Under a machine platform hangs a track on which finished water tanks are carried out. It is bolted on at three places, 600 mm apart along the track, and each place needs an anchor on the platform's frame. That makes 120 a year.

The frame there is a cross joist, a hollow section 100 mm wide with a 6 mm wall and corners rounded to 9 mm outside. Its flat underside and the track's centre line are the datum. From below comes a steel strap, 600 mm long across the track, 80 mm wide and 15 mm thick, with 17.5 mm holes 190 mm to each side. Two hangers of 50 mm square tube carry the track from the strap, 270 mm to each side.

With the carriage fully out, some 370 kg hang about 1000 mm beyond the middle anchor. If the outer two anchors take it alone, the outermost is pulled down with 370 × 1000 / 600 = 620 kg, or 6 kN, and the middle one is pushed up. The track must come off for service.

The joist's 6 mm wall would give an M16 screw only three turns of thread, and a nut inside the closed section could not be reached. A welded-on bar supplies the thread instead.

It is flat S235 bar, 80 x 25 mm, sawn to length, drilled and tapped. The bar is 20 mm narrower than the joist, which leaves 10 mm on each side for a fillet weld. Only the first 1 mm of that is flat, since the joist's rounded corner takes up the other 9 mm, so the weld also fills the narrow gap where the corner curves away. With a 3 mm throat, two runs of 600 mm carry the 6 kN at under 2 N/mm². An M16 x 35 bolt passes the 15 mm strap and reaches 20 mm into the bar, so it stops 5 mm short of the joist. The two bolts share 6 kN, which is little for M16.

The threads are 190 mm from the middle, but the bar runs on to 300 mm, the strap's full length. It therefore backs the strap above both hangers. That matters at an anchor that is pushed up when the carriage is out: the hangers press against solid steel and do not bend the strap's free ends.

The model, in CadQuery:

```python
"""Hanger pad."""

import cadquery as cq

TRACK_X = 300
HANGER_BOLTS = (380, 0, 2, 1)
HANGER_PAD_T = 25

du, _, nu, nv = HANGER_BOLTS

result = (
    cq.Workplane("XY")
    .box(2 * TRACK_X, 80, HANGER_PAD_T, centered=(True, True, False))
    .translate((0, 0, -HANGER_PAD_T))
    .copyWorkplane(cq.Workplane("XY"))
    .rarray(du, 1, nu, nv)
    .hole(16)
)
```
